- One of two long base rails under an outdoor chiller of up to 10.5 t; 60 a year.
- Datum: top edge of the rail's inner face, at the frame's middle. x runs along the rail.
- The slab is 200 mm below. M20 anchors: x = 0, ±1950, ±3950, 42 mm outward.
- Members butt the inner face from x = −4200 to 4490.
- Posts stand on top, held by M10 bolts 35 mm outward: x = ±125, ±1030, ±1330, ±2470, ±2770. Cabinets likewise: x = ±197, ±933.
- Seven lifting-eye plates, 210 wide and 180 high, are welded in on the outer side: x = −3615, −2490, −1100, 265, 1370, 2470, 3690.
- Two cable glands, 100 across flats, hang 273 mm inboard at x = −820 and −310, up to 64 mm below the top. A fitter must reach them with a spanner from outside.
- Load: 5.9 N/mm, sometimes on slings at x = −2490 and 2470 only.

The rail needs a flat inner face for the members, a top for the posts and a foot for the anchors. A 200 × 75 channel of S235, 10 mm thick and open outward, gives all three, and its flanges take the 180 mm lifting plates between them. It is sawn to 8,715 mm, which reaches past the last member.

Fourteen M10 threads are cut straight into the 10 mm top flange, so no nuts are needed under it. Five 22 mm holes in the lower flange take the anchors.

For the spanner, two hand holes of 300 × 130 mm are milled in the web, with 40 mm corners. They clear the nearest lifting plate by 25 mm. Each leaves strips 35 mm high above and below, and these are the weakest place. On two slings the shear there is up to 4.9 kN: 2.45 kN × 150 mm over 3.0 cm³ gives 120 MPa, plus some 35 MPa of overall bending, against a yield of 235 MPa.

CAD program (build123d, mm):

```python
"""Rear skid rail."""

from build123d import *

LENGTH = 8400
WIDTH = 2280
END, SIDE = LENGTH / 2, WIDTH / 2
POST_X = (1180, 2620)
POST_BOLT_X = 150
POST_BOLT_Y = 1100
CENTRE_BOLT_X = 125
HANGER_X = (197, 565, 933)
SKID_HIGH, SKID_FLANGE, SKID_WALL = 200, 75, 10
SKID_NOSE = 315
SKID_INSIDE = SIDE - SKID_FLANGE
ANCHOR_X = (-3950, -1950, 0, 1950, 3950)
HAND_HOLE = (300, 130, 40)
POWER = -1
CABINET_X = HANGER_X[1]
BREAKER_X = 255
UP = (Align.CENTER, Align.CENTER, Align.MIN)
X, Y, Z = Vector(1, 0, 0), Vector(0, 1, 0), Vector(0, 0, 1)
CUT = Mode.SUBTRACT
BOTH = (1, -1)


def holes(d, mouths, way, depth, mode=CUT):
    with Locations(*[Plane(mouth, z_dir=way) for mouth in mouths]):
        Cylinder(d / 2, depth, align=UP, mode=mode)


def outline(plane, corners):
    """A face from corners (u, v) or (u, v, radius)."""
    with BuildSketch() as sketch:
        with BuildLine():
            Polyline(*[corner[:2] for corner in corners], close=True)
        make_face()
        for u, v, radius in (corner for corner in corners if len(corner) == 3):
            fillet(sketch.vertices().sort_by_distance((u, v, 0))[0], radius)
    return plane * sketch.face()


def prism(plane, corners, depth, mode=Mode.ADD):
    extrude(outline(plane, corners), depth, dir=plane.z_dir, mode=mode)


def channel(plane, high, flange, wall, length):
    """A rolled channel: its back on the plane's v axis, its top on the u axis."""
    prism(plane, [(0, 0), (flange, 0), (flange, -wall), (wall, -wall), (wall, wall - high), (flange, wall - high), (flange, -high), (0, -high)], length)


def post_bolts():
    return [x + s * POST_BOLT_X for x in POST_X for s in BOTH] + [CENTRE_BOLT_X]


def rail_bolts(xs, side):
    return [(s * x, side * (POST_BOLT_Y - SKID_INSIDE), 0) for x in xs for s in BOTH]


def anchors(side):
    return [(x, side * 42, -SKID_HIGH) for x in ANCHOR_X]


def hand_holes():
    return [(POWER * CABINET_X + s * BREAKER_X, -SKID_HIGH / 2) for s in BOTH]


def make_front_skid_rail():
    with BuildPart() as rail:
        channel(Plane((END + SKID_NOSE, 0, 0), x_dir=-Y, z_dir=-X), SKID_HIGH, SKID_FLANGE, SKID_WALL, LENGTH + SKID_NOSE)
        holes(10, rail_bolts(post_bolts(), -1), -Z, SKID_WALL)
        holes(22, anchors(-1), Z, SKID_WALL)  # M20 anchors
    return rail.part


with BuildPart() as rail:
    add(make_front_skid_rail())
    mirror(about=Plane.XZ, mode=Mode.REPLACE)
    holes(10, rail_bolts(HANGER_X[::2], 1), -Z, SKID_WALL)
    with BuildSketch(Plane.XZ):  # for a spanner on the supply glands
        with Locations(*hand_holes()):
            RectangleRounded(*HAND_HOLE)
    extrude(amount=-SKID_WALL, mode=CUT)

result = rail.part
```
